The wrist of a hand-guided arm is held by a disc brake. A cylinder pushes the disc up against a fixed pad; design the block that carries this fixed pad under the forearm.

Measure x from the swivel axis, back along the forearm. A flat steel seat, 61 mm wide, runs under the forearm from x = 52 to 150, with a T-slot for M8 nuts above its centre line. The disc's upper face is 32.5 mm below the seat and its rim is at x = 110. The pad is a 36 mm disc, 3 mm thick, glued on with its centre at x = 88. It must stand 0.2 mm off the disc, with room for a shim of about 1 mm above the block to take up wear.

The wrist's fork sweeps out to x = 52. Below the disc, the cylinder's piston runs in a guide 54 mm square, from x = 61 to 115, whose top is 40 mm below the seat. Cylinder and guide hang in a cradle, held to the forearm's sides by four M8 screws. Without air, a spring still presses the piston up with 420 N. The cylinder presses with 1.1 kN, and the disc drags sideways with up to 0.5 kN. It must be possible to change the shim with the disc in place. 20 a year.

The height follows from the gap: 32.5 less 1 mm of shim, 3 of pad and 0.2 of air leaves 28.3 mm. That dimension and the two parallel faces matter most, so I mill the block from both sides, from 6061-T6 aluminium.

It is 94 mm long, from x = 56 to 150, and 40 mm wide, just over the pad. The pad sits directly below the seat, so the 1.1 kN only squeezes the block; over the pad's 1,018 mm² that is about 1 MPa.

The screws are what set the length. Two M8 screws stand at x = 118 and 139, beyond the disc's rim at 110, so they come out downwards with the disc in place. The cradle must come off first, though: the front screw's 13 mm head starts at x = 111.5, and after 12.7 mm it would meet the cylinder's guide, which reaches 115. Their heads are sunk in 15 mm counterbores, 10 mm deep. Taking them out frees the block and the shim. Before undoing the cradle's four screws, turn the brake's air regulator down until its gauge reads zero: a check valve keeps the air in the cylinder when only the supply is shut off. The spring still pushes the cradle down with 420 N, so hold it with a screw clamp from the forearm's top to the cradle's floor, deep enough to reach round the disc, and let it down with that until the spring is slack. A prop from the floor won't do, as the spring would lift the arm off it. The same clamp draws the cradle up again.

The model, in CadQuery:

```python
"""Brake anvil, the block that carries the fixed pad. Drawn with the pad's side up; x runs from the elbow's axis, so the swivel axis lies at x = -575."""

import cadquery as cq

clearance = {5: 5.5, 6: 6.6, 8: 9, 10: 11, 12: 13.5}  # ISO 273 medium holes
counterbore, sunk = {6: 11, 8: 15}, {6: 7.5, 8: 10}
anvil_x, anvil_w, anvil_h, anvil_screws = (-519, -425), 40, 28.3, (-457, -436)

result = (
    cq.Workplane("XY", origin=(anvil_x[0], 0, 0))
    .box(anvil_x[1] - anvil_x[0], anvil_w, anvil_h, centered=(False, True, False))
    .faces(">Z")
    .workplane(origin=(0, 0, 0))
    .pushPoints([(x, 0) for x in anvil_screws])
    .cboreHole(clearance[8], counterbore[8], sunk[8])
)
```
